On the side of a robot's lifting carriage, an energy chain ends beside a terminal block, and both need protection from paint mist. They sit on a flat plate; take its lower rear corner as datum, forward and up. The chain comes down from above, centred 50 mm forward and 32 mm wide, and lies 82 to 102 mm off the plate. Its end bracket, from 145 to 190 mm up, lies 75 to 102 mm off the plate, on a post 30 mm wide that rises from 144 to 204 mm. The terminal block, 40 x 56 mm and 36 mm high, is centred at (40, 60). A 9 mm cable leaves downward at 50 mm forward, 22 mm off the plate, and a 12 mm hose at 56 mm forward, 92 mm off. The hose ends in a swivel nut for a 1/4-18 thread. M4 threads are at (14, 170) and (69, 40). The next cover starts 106 mm forward. The carriage moves at 0.5 m/s. One robot takes one, so 100 a year.

This is a deep box with odd openings, needed a hundred times a year, so it is printed in PA12 powder. No draft or tool split is needed.

It measures 80 x 204 mm and stands 108 mm off the plate, with 3 mm walls. The room inside is 105 mm deep, which leaves 3 mm over the chain's bracket. The back is open, because the plate closes it.

The chain enters by a slot in the top, 34 mm wide. The bracket's post and the chain leave 1 to 2 mm of that slot on each side. But the bracket ends 14 mm below the top, so post and chain alone would leave a gap of 7 x 34 mm between them and let mist into the box. The slot cannot be closed there, because it has to pass over the chain when the box is fitted. So a foam strip, 34 x 14 mm and 8 mm thick, is stuck to the post above the bracket, and the chain squeezes it to 7 mm. The two gaps beside the post, 2 x 75 mm each, would let mist in as well, one of them right above the terminal block. A foam strip, 75 x 14 mm and 3 mm thick, is stuck to each side of the post, level with its top, and the slot's edge squeezes it to 2 mm. All three strips go on before the chain does. The program draws the box alone, and the model still lacks all three strips. The 1 mm round the chain stays open.

Two holes in the floor, 10 and 24 mm, let out the cable and the hose. A 16 mm hole would pass the bare hose, but its nut measures up to 22 mm over its corners, so the box could not be fitted over a made-up hose. Foam tape wound round the hose fills the 6 mm that the larger hole leaves all round it.

Screws through the full depth would be over 100 mm long. Hollow bosses, 13 mm outside, take them down to a 4 mm floor near the plate instead, so M4 x 12 is enough. Rounded outer edges make dried coating easier to wipe off. A groove 0.8 mm deep crosses the front.

CAD program (OpenSCAD, mm):

```openscad
/* Side box, seen from outside: x runs forward (to the right), y up, and z off the plate. The brief's datum lies at x = 42, y = 990. */

$fn = 96;
eps = 0.01;

CLEAR_M4 = 4.5;
COUNTERBORE_M4 = 8;
HOSE_NUT_D = 22;  // over the corners of the swivel nut, which must pass the floor
MAST_W = 250;
CHAIN_T = 20;
CHAIN_W = 32;
CHAIN_R = 60;
CHAIN_X = 92;
CHAIN_END_Z = [1135, 1180];
CHAIN_END_T = 7;
CHAIN_Y = -MAST_W / 2 - CHAIN_END_T - CHAIN_T / 2;
CARRIAGE_W = 320;
SIDE_T = 10;
SIDE_BOX_X = [42, 122];
SIDE_BOX_Z = [990, 1194];
SIDE_BOX_DEEP = 108;
SIDE_BOX_SEAM = 1140;
SIDE_BOX_SCREWS = [[56, 1160], [111, 1030]];
SUPPLY_OFF = 22;
CHAIN_POST_L = 2 * CHAIN_R - CHAIN_Y - CHAIN_T / 2 - CHAIN_END_T - CARRIAGE_W / 2 - SIDE_T;
HOSE_X = CHAIN_X + 6;

function span(size, mid = 0) = [mid - size / 2, mid + size / 2];
function inset(ends, by) = [ends[0] + by, ends[1] - by];

module pad(x, y, z) {
    translate([x[0], y[0], z[0]])
        cube([x[1] - x[0], y[1] - y[0], z[1] - z[0]]);
}

// A block with corners of radius r and its top edge rounded by edge.
module rounded_pad(x, y, z, r, edge) {
    hull()
        for (cx = inset(x, r), cy = inset(y, r))
            translate([cx, cy, 0])
                rotate_extrude()
                    polygon(concat(
                        [[0, z[0]], [r, z[0]]],
                        [for (a = [0 : 5 : 90])
                            [r - edge + edge * cos(a), z[1] - edge + edge * sin(a)]],
                        [[0, z[1]]]
                    ));
}

// A hole through the floor of the box, from depth inside it out along -y.
module floor_bore(d, depth, x, z) {
    translate([x, SIDE_BOX_Z[0] + depth, z])
        rotate([90, 0, 0])
            cylinder(d = d, h = depth + eps);
}

// Hollow bosses of a printed cover; an M4 screw sits on the floor of each.
module screw_bosses(at, deep) {
    for (p = at)
        translate(p)
            cylinder(d = 13, h = deep);
}

module screw_holes(at, deep) {
    for (p = at)
        translate(p) {
            translate([0, 0, -eps])
                cylinder(d = CLEAR_M4, h = deep + 2 * eps);
            translate([0, 0, 4])
                cylinder(d = COUNTERBORE_M4, h = deep - 4 + eps);
        }
}

// An open-backed cover with 3 mm walls; its open back lies on the plate.
module printed_cover(x, z, deep, r, edge) {
    difference() {
        rounded_pad(x, z, [0, deep], r, edge);
        rounded_pad(inset(x, 3), inset(z, 3), [-eps, deep - 3], max(r - 3, 1), max(edge - 3, 0.5));
    }
}

difference() {
    union() {
        printed_cover(SIDE_BOX_X, SIDE_BOX_Z, SIDE_BOX_DEEP, 22, 8);
        screw_bosses(SIDE_BOX_SCREWS, SIDE_BOX_DEEP);
    }
    screw_holes(SIDE_BOX_SCREWS, SIDE_BOX_DEEP);

    // foam strips on the post close the gaps round it
    pad(span(CHAIN_W + 2, CHAIN_X),
        [CHAIN_END_Z[0] - 1, SIDE_BOX_Z[1] + 1],
        [-eps, CHAIN_POST_L + CHAIN_END_T + CHAIN_T + 1]);

    // seam groove
    pad(inset(SIDE_BOX_X, -eps),
        span(1.5, SIDE_BOX_SEAM),
        [SIDE_BOX_DEEP - 0.8, SIDE_BOX_DEEP + eps]);

    // supply and hose
    floor_bore(10, 6, CHAIN_X, SUPPLY_OFF);
    floor_bore(HOSE_NUT_D + 2, 12, HOSE_X, CHAIN_POST_L + CHAIN_END_T + CHAIN_T / 2);
}
```
